Design the front body of an LC fibre plug, latch included; we need 800,000 a year. Datum: middle of the front face, X back, Z up.

- Port: opening 4.69 mm square. Its alignment sleeve needs a bore 3.1 across and 3.4 deep. Latch root: 3.3 wide, top at Z 3.4. Ears: 4.3 wide, tops at Z 5.05, caught at X 8.6; behind them the arm is 2.3 wide.
- Ferrule holder: hexagon 2.65 across flats, ending at X 5.3, with a front cone at 30° to the axis, 1.9 across at X 3.15. It slides back 1.3 and needs 0.125 of float a side.
- Rear body: 3.39 square stub from X 12.15 forward to 6.6, with a 2 mm keel below. Its side barbs are 1.55 high, with back faces at X 9.4, 1.95 to 2.15 off the axis.
- A release plate presses the latch from Z 6.93 at X 13; the ears must drop 1.5.

The latch carries 50 N. Humid air, V-0.

The frame is 4.47 mm square, which leaves 0.11 mm a side in the port. I injection-mould it in V-0 PA6, parted through the latch. The latch is then a side profile with stepped widths, and the mould halves form the two side windows, 1 by 1.7 mm, that catch the barbs. Core pins from both ends make the nose bore, cone, hexagonal seat and square socket.

The socket leaves walls of about 0.5 mm. A 2.2 mm slit in the underside, from X 5 back, lets them spring over the barbs and takes the keel.

The latch's neck is about 0.7 mm thick, thin enough to bend, and carries 50/2.2 = 23 MPa. It points at the ears' lower edge. In a pull the port pushes the ears forward, toward the root, so the neck is mostly squeezed lengthwise and could buckle. Its heel lands on the housing with the ears 1.54 mm down. Damp PA6 leaves little margin at 50 N, so that needs a test. The gate goes in a 0.2 mm relief below, clear of the port's floor.

The model, in FreeCAD:

```python
"""Front housing."""

import math
import FreeCAD as App
import Part
from FreeCAD import Vector

FRAME = 4.47
FRAME_R = 0.4
PITCH = 6.25
HALF = FRAME / 2
NOSE_BORE, NOSE_DEPTH = 3.1, 3.4
FERRULE_OUT = 4.95
CATCH, EAR_TOP = 8.6, 5.05
ROOT_X, ROOT_TOP, ROOT_W, ARM_W, EAR_W = 1.2, 5.65 - HALF, 3.3, 2.3, 4.3
TIP = CATCH - 10.4
DRAFT, EDGE_R, BLEND = 0.5, 0.3, 0.2
SEAM, SEAM_GAP = 12, 0.15  # the gap lets the barbs overrun their windows' edges
WINDOW_X, WINDOW_L, WINDOW_W = 8.4, 1, 1.7
GAP_X = 2.6
GAP = 0.42
EAR_FOOT, EAR_FLARE, EAR_T = (6.6, 4), 1.1, 0.85
LATCH_END, LATCH_TOP, NUB_L, HEEL = 13.3, 6.9, 0.7, (11.8, 4.95)
LATCH_SIDE = [(ROOT_X, HALF - EDGE_R, 0), (ROOT_X, ROOT_TOP, 0.4), (3.3, ROOT_TOP, 3), (5.8, 3.93, 6), (CATCH, EAR_TOP, 0),
              (LATCH_END - NUB_L - 0.1, 6.1, 0.3), (LATCH_END - NUB_L, LATCH_TOP, BLEND), (LATCH_END, LATCH_TOP, BLEND),
              (LATCH_END, 6.2, 0.5), (LATCH_END - 0.25, 5.5, 0.3), (*HEEL, 0.5), (CATCH, 3.85, 0), (5.6, 3.21, 20), (3.4, 2.7, 3),
              (GAP_X, HALF + GAP, BLEND), (GAP_X, HALF, BLEND), (GAP_X + 0.5, HALF, 0), (GAP_X + 0.5, HALF - EDGE_R, 0)]  # x, z, radius
SOCKET, HEX_PLAY = 3.45, 0.25  # the mated ferrule floats further than the frame can move in its port
SLIT_X, SLIT_W = 5, 2.2  # in the underside, so that the side walls can spring over the barbs
GATE_X, GATE_RELIEF_L, GATE_RELIEF = 3.9, 1.4, 0.2  # across the underside: it keeps the gate's stub off the port's floor
BARREL_X = TIP + FERRULE_OUT
BARREL_FACE, CONE, HEX, FLANGE_END = 1.9, 30, 2.65, 5.3
TRAVEL = 1.3  # mating takes 0.5, the ears swing 0.4 back as they duck, and the seam shuts
REAR_END = 19
STUB_X = FLANGE_END + TRAVEL
BARB_W = 1.55


def rounded(corners):
    """A closed wire through (point, radius) corners."""
    bends = []
    for i, (point, radius) in enumerate(corners):
        back = (corners[i - 1][0] - point).normalize()
        ahead = (corners[(i + 1) % len(corners)][0] - point).normalize()
        half_angle = back.getAngle(ahead) / 2
        reach = radius / math.tan(half_angle)
        middle = point + (back + ahead).normalize() * (radius / math.sin(half_angle) - radius)
        bends.append((point + back * reach, middle, point + ahead * reach))
    edges = []
    for i, (start, middle, end) in enumerate(bends):
        if corners[i][1]:
            edges.append(Part.Arc(start, middle, end).toShape())
        edges.append(Part.LineSegment(end, bends[(i + 1) % len(bends)][0]).toShape())
    return Part.Wire(edges)


def section(x, height, width, radius=0, z=0):
    """A rectangle across X, centred on y = 0 and the given z."""
    signs = [(-1, -1), (1, -1), (1, 1), (-1, 1)]
    return rounded([(Vector(x, i * width / 2, z + j * height / 2), radius) for i, j in signs])


def drafted(length, height, width, radius=0, z=0):
    """A block that narrows from the seam towards the nose."""
    inset = length * math.tan(math.radians(DRAFT))
    mouth = section(SEAM, height, width, radius, z)
    floor = section(SEAM - length, height - 2 * inset, width - 2 * inset, max(radius - inset, 0), z)
    return Part.makeLoft([mouth, floor], True, True)


def carved(side, plan):
    """What a side outline of (x, z, radius) corners and a plan of (x, width) rows have in common."""
    outline = rounded([(Vector(x, PITCH, z), radius) for x, z, radius in side])
    points = [Vector(x, -w / 2, 0) for x, w in plan] + [Vector(x, w / 2, 0) for x, w in plan[::-1]]
    rows = Part.Face(Part.makePolygon(points + points[:1])).extrude(Vector(0, 0, 2 * PITCH))
    return Part.Face(outline).extrude(Vector(0, -2 * PITCH, 0)).common(rows)


def flange(across_flats, end):
    """A hexagon behind the cone: the ferrule holder's seat."""
    corner_r = across_flats / 2 / math.cos(math.radians(30))
    corners = [
        Vector(0, corner_r * math.cos(math.radians(a)), corner_r * math.sin(math.radians(a)))
        for a in range(0, 360, 60)
    ]
    hexagon = Part.Face(Part.makePolygon(corners + corners[:1])).extrude(Vector(end, 0, 0))
    length = end - BARREL_X
    end_r = BARREL_FACE / 2 + length * math.tan(math.radians(CONE))
    return hexagon.common(Part.makeCone(BARREL_FACE / 2, end_r, length, Vector(BARREL_X, 0, 0), Vector(1, 0, 0)))


def nose_bore():
    """The drafted bore that takes the port's split sleeve."""
    return Part.makeCone(
        (NOSE_BORE + 0.04) / 2, (NOSE_BORE - 0.04) / 2, NOSE_DEPTH, Vector(0, 0, 0), Vector(1, 0, 0)
    )


def socket():
    """The ferrule holder's seat, the square socket behind it and the slit in the underside."""
    room = drafted(SEAM - STUB_X + 2 * SEAM_GAP, SOCKET, SOCKET, FRAME_R)
    slit = drafted(SEAM - SLIT_X, FRAME, SLIT_W, z=-HALF)
    return room.fuse(slit).fuse(flange(HEX + HEX_PLAY, STUB_X))


def latch():
    """Wide from its root to the ears, and narrow behind them, where it passes between the port's catches."""
    ears = [(*EAR_FOOT, 0), (CATCH, EAR_TOP, 0), (CATCH, EAR_TOP - EAR_T, 0.1), (EAR_FOOT[0], EAR_FOOT[1] - EDGE_R, 0)]
    beams = []
    for width, end in ((ROOT_W, CATCH), (ARM_W, REAR_END)):
        beam = carved(LATCH_SIDE, [(0, width), (end, width)])
        centres = [(e, e.CenterOfMass) for e in beam.Edges]
        rims = [e for e, c in centres if abs(c.y) > 0.01 and c.z > HALF + 0.01 and abs(c.x - CATCH) > 0.01]
        beams.append(beam.makeFillet(0.15, rims))
    root, arm = beams
    pair = carved(ears, [(EAR_FOOT[0], ARM_W), (EAR_FOOT[0] + EAR_FLARE, EAR_W), (REAR_END, EAR_W)])
    pair = pair.makeFillet(0.15, [e for e in pair.Edges if EAR_FOOT[0] + 0.1 < e.CenterOfMass.x < CATCH - 0.1])
    return root.fuse(arm).fuse(pair).removeSplitter()


housing = Part.Face(section(0, FRAME, FRAME, FRAME_R)).extrude(Vector(SEAM, 0, 0))
housing = housing.makeFillet(EDGE_R, [e for e in housing.Edges if e.CenterOfMass.x < 0.01])
housing = housing.fuse(latch()).removeSplitter().cut(nose_bore()).cut(socket())

across = Vector(0, -2 * FRAME, 0)
window_r = (WINDOW_W - BARB_W) / 2
windows = Part.Face(rounded([
    (Vector(WINDOW_X, FRAME, -WINDOW_W / 2), window_r),
    (Vector(WINDOW_X + WINDOW_L, FRAME, -WINDOW_W / 2), window_r),
    (Vector(WINDOW_X + WINDOW_L, FRAME, WINDOW_W / 2), window_r),
    (Vector(WINDOW_X, FRAME, WINDOW_W / 2), window_r),
])).extrude(across)

x1 = GATE_X - GATE_RELIEF_L / 2 + GATE_RELIEF
x2 = GATE_X + GATE_RELIEF_L / 2 - GATE_RELIEF
low, high = -HALF - GATE_RELIEF, -HALF + GATE_RELIEF
gate_relief = Part.Face(Part.Wire([
    Part.LineSegment(Vector(x1, FRAME, low), Vector(x2, FRAME, low)).toShape(),
    Part.Arc(Vector(x2, FRAME, low), Vector(x2 + GATE_RELIEF, FRAME, -HALF), Vector(x2, FRAME, high)).toShape(),
    Part.LineSegment(Vector(x2, FRAME, high), Vector(x1, FRAME, high)).toShape(),
    Part.Arc(Vector(x1, FRAME, high), Vector(x1 - GATE_RELIEF, FRAME, -HALF), Vector(x1, FRAME, low)).toShape(),
])).extrude(across)

result = housing.cut(windows).cut(gate_relief).removeSplitter()
Part.show(result)
```
